We need the rear cover of a washed-down servo motor. It closes an encoder and lets out its lead. Heights count from the rear bracket's face, which is 60 mm square with relieved corners. Inside, a board 44.4 mm across, cut off flat above y = 16.8 and notched to a radius of 6.7 mm round each of the cover's screws, lies at 9.5 to 10.5 mm, and wires loop over it up to 14 mm; the whole cover must stay under 20 mm. Four M3 socket screws go into the bracket at (±17.5, ±17.5), and two blind holes, 2.9 mm wide and 2.2 mm deep, lie at (±25.1, 11.6). A rubber gasket inside the screws wants 1.2 mm of height.

The lead is 7.2 mm thick and leaves upward at x = 7.5, 7.1 mm above the bracket, through a rubber bush 9.1 mm across. A sleeve crimped on it, 8.4 mm across and 2.5 mm long, must stop an 80 N pull. Volume is 60,000 a year.

A closed cup with an outlet on its side is a job for injection moulding: flame-retardant PBT with 30% glass, 1.8 mm walls, thinned to about 1 mm round the outlet's bore and over the gasket between the screws, and 1.5 degrees of draft. A slide in the mould forms the outlet's bore.

The cup is 49.6 mm across and leaves about half a millimetre round the board. Scallops of 3.4 mm radius let the screw heads sit beside it on a 3 mm flange. The top ends 16 mm above the bracket.

A foot 0.4 mm high round each screw stands on the bracket. With the step in the rim it fixes the gasket's height at 1.2 mm, so the screws' torque doesn't set it. Their heads bear on bare plastic, about 14.7 mm² each, so they get 0.5 N m: that pulls with some 830 N and presses 57 MPa. The 1.2 N m usual for M3 in metal would press 136 MPa and crush it. Two pegs sit on the upper half only, so the cover goes on one way round.

The outlet's bore is 8.8 mm and squeezes the 9.1 mm bush. Behind it the way narrows to about 7.4 mm, and the sleeve lies in a pocket against that wall. The ring of contact is about 12 mm², so 80 N gives under 7 MPa.

The model, in build123d:

```python
"""Encoder cover.

z = 0 is the flange's underside, 0.4 mm above the bracket's face; y is up.
LENGTH and the names that end in _AT count from the motor's mounting face, which lies 61.5 mm before the bracket's face.
"""

import math
from build123d import *

LENGTH = 77.5
RELIEF, RELIEF_R, EDGE_R = 10.3, 5.5, 1.8
DRAFT = 1
ENCODER_AT = 61.5
CLEAR = {2: 2.2, 2.5: 2.9, 3: 3.4}
GASKET_GAP = 1.2
GASKET_WIDE = 3.1
BRACKET_EDGE = 0.8
COVER_SCREWS = [(x, y) for x in (-17.5, 17.5) for y in (-17.5, 17.5)]
COVER_PEGS, COVER_PEG_D, COVER_PEG_LONG = [(-25.1, 11.6), (25.1, 11.6)], 2.5, 2
COVER_SEAM, COVER_FOOT_D = 0.4, 9.2
COVER_AT = ENCODER_AT + COVER_SEAM
COVER_HIGH = LENGTH - COVER_AT
COVER_ACROSS, COVER_BASE, COVER_PAD_FROM, COVER_WALL, COVER_DRAFT = 59.6, 3, 9, 1.8, 1.5
CUP_D, CUP_EDGE, SCALLOP_R, SCALLOP_BLEND = 49.6, 1.6, 3.4, 2.2
CUP_IN_R, BUMP_R = CUP_D / 2 - COVER_WALL, 5.9
OUTLET_X, OUTLET_AT, OUTLET_TOP, OUTLET_D = 7.5, 68.6, 33.5, 11.2
OUTLET_BORE, OUTLET_DEEP, STOP_SEAT_Y = 8.8, 8.5, 22.8
STOP_D = 8.4
STOP_LONG = 2.5
STOP_WAY = 7.4
STOP_PLAY = 0.2
UP = (Align.CENTER, Align.CENTER, Align.MIN)
DOWN = (Align.CENTER, Align.CENTER, Align.MAX)


def tan(degrees):
    return math.tan(math.radians(degrees))


def half_section(*corners):
    """What a round piece shows on one side of its axis, from (radius, z) corners."""
    with BuildSketch(Plane.XZ) as section:
        Polygon(*corners, align=None)
    return section.sketch


def body_outline(across, z=0):
    """The square with a relief at each corner for the mounting bolt and its key."""
    with BuildSketch(Plane.XY.offset(z)) as outline:
        Rectangle(across, across - 2 * RELIEF)
        Rectangle(across - 2 * RELIEF, across)
        fillet([v for v in outline.vertices() if abs(abs(v.X) - abs(v.Y)) < 0.01], RELIEF_R)
        fillet([v for v in outline.vertices() if max(abs(v.X), abs(v.Y)) > across / 2 - 0.01], EDGE_R)
    return outline.sketch


def drafted(outline, high, angle):
    """An outline drawn out along z, its sides leaning in by the draft angle."""
    root = Plane((0, 0, outline.vertices()[0].Z), z_dir=(0, 0, math.copysign(1, high)))
    with BuildPart() as prism:
        extrude(outline, amount=abs(high), dir=root.z_dir)
        draft([f for f in prism.faces() if abs(f.normal_at().Z) < 0.5], root, angle)
    return prism.part


def lobed(radius, lobe, corner, z=0):
    """A circle that passes inside the cover's four screws."""
    with BuildSketch(Plane.XY.offset(z)) as outline:
        Circle(radius)
        with Locations(*COVER_SCREWS):
            Circle(lobe, mode=Mode.SUBTRACT)
        fillet(outline.vertices(), corner)
    return outline.sketch


def cup_room(outset=0, z=0):
    """The inside of the encoder cover at its rim."""
    return lobed(CUP_IN_R + outset, BUMP_R - outset, 1.2 + outset, z)


def gasket_outline(outset, z=0):
    """It follows the cover's inside, and swerves round the pocket for the lead's stop."""
    with BuildSketch(Plane.XY.offset(z)) as outline:
        add(cup_room(outset))
        with Locations((OUTLET_X, STOP_SEAT_Y - STOP_LONG)):
            RectangleRounded(STOP_D + 2 * (STOP_PLAY + outset), 2 * (STOP_LONG + outset), 0.4 + outset)
    return outline.sketch


def gasket_rebate():
    with BuildPart() as rebate:
        extrude(gasket_outline(GASKET_WIDE + 0.15, -COVER_SEAM), amount=GASKET_GAP)
    return rebate.part


def stop_pocket():
    """The encoder lead's stop lies in it, against the wall; it is open toward the rim"""
    radius, middle = STOP_D / 2 + STOP_PLAY / 2, OUTLET_AT - COVER_AT
    with BuildPart() as pocket:
        with BuildSketch(Plane.XZ.offset(-STOP_SEAT_Y)):
            with Locations((OUTLET_X, middle)):
                Circle(radius)
            with Locations((OUTLET_X, 0)):
                Trapezoid(2 * (radius + middle * tan(DRAFT)), middle, 90 - DRAFT, align=(Align.CENTER, Align.MIN))
        extrude(amount=2 * STOP_LONG)
    return pocket.part


def cover_room():
    with BuildPart() as room:
        add(drafted(cup_room(), COVER_HIGH - COVER_WALL, COVER_DRAFT))
        fillet(room.faces().sort_by(Axis.Z)[-1].edges(), 0.6)
    return room.part


def outlet_bore():
    """Seat of the encoder lead's bush and the way on into the cover."""
    seat, way, lean, through = OUTLET_BORE / 2, STOP_WAY / 2, OUTLET_DEEP * tan(DRAFT), OUTLET_TOP - STOP_SEAT_Y + 1
    with BuildPart() as bore:
        revolve(half_section((0, 0), (seat + lean + 0.2, 0), (seat + lean, -0.5), (seat, -OUTLET_DEEP), (way + (through - OUTLET_DEEP) * tan(DRAFT), -OUTLET_DEEP),
                             (way, -through), (0, -through)), Axis.Z)
    return Location((OUTLET_X, OUTLET_TOP, OUTLET_AT - COVER_AT), (-90, 0, 0)) * bore.part


with BuildPart() as cover:
    add(drafted(body_outline(COVER_ACROSS), COVER_BASE, COVER_DRAFT))
    fillet(cover.faces().sort_by(Axis.Z)[-1].edges(), BRACKET_EDGE)
    # The base is one wall thick between the four screw pads
    for side in (Plane.XZ, Plane.YZ):
        with BuildSketch(side):
            with Locations((0, COVER_BASE)):
                Trapezoid(2 * COVER_PAD_FROM, COVER_BASE - COVER_WALL, 60, rotation=180, align=(Align.CENTER, Align.MIN))
        extrude(amount=COVER_ACROSS, both=True, mode=Mode.SUBTRACT)
    with BuildSketch(Plane.XY.offset(COVER_WALL), mode=Mode.PRIVATE) as cup:
        Circle(CUP_D / 2)
        with Locations(*COVER_SCREWS):
            Circle(SCALLOP_R, mode=Mode.SUBTRACT)
        fillet(cup.vertices(), SCALLOP_BLEND)
    add(drafted(cup.sketch, COVER_HIGH - COVER_WALL, COVER_DRAFT))
    fillet(cover.faces().sort_by(Axis.Z)[-1].edges(), CUP_EDGE)
    # Outlet of the encoder lead
    with BuildSketch(Plane.XZ.offset(-OUTLET_TOP)):
        middle = OUTLET_AT - COVER_AT
        with Locations((OUTLET_X, middle)):
            Circle(OUTLET_D / 2)
        with Locations((OUTLET_X, 0)):
            Trapezoid(OUTLET_D + 2 * middle * tan(COVER_DRAFT), middle, 90 - COVER_DRAFT, align=(Align.CENTER, Align.MIN))
    extrude(amount=2 * OUTLET_DEEP)
    # A foot round each screw stands on the bracket, so that the gasket keeps its squeeze
    with Locations(*COVER_SCREWS):
        Cylinder(COVER_FOOT_D / 2, COVER_SEAM, align=DOWN)
    add(gasket_rebate(), mode=Mode.SUBTRACT)
    add(cover_room(), mode=Mode.SUBTRACT)
    add(stop_pocket(), mode=Mode.SUBTRACT)
    add(outlet_bore(), mode=Mode.SUBTRACT)
    with Locations(*[(x, y, -COVER_SEAM) for x, y in COVER_SCREWS]):
        Cylinder(CLEAR[3] / 2, COVER_SEAM + COVER_BASE, align=UP, mode=Mode.SUBTRACT)
    with Locations(*COVER_PEGS):
        Cylinder(COVER_PEG_D / 2, COVER_PEG_LONG, align=DOWN)
    chamfer(cover.edges().group_by(Axis.Z)[0], 0.3)

result = cover.part
```
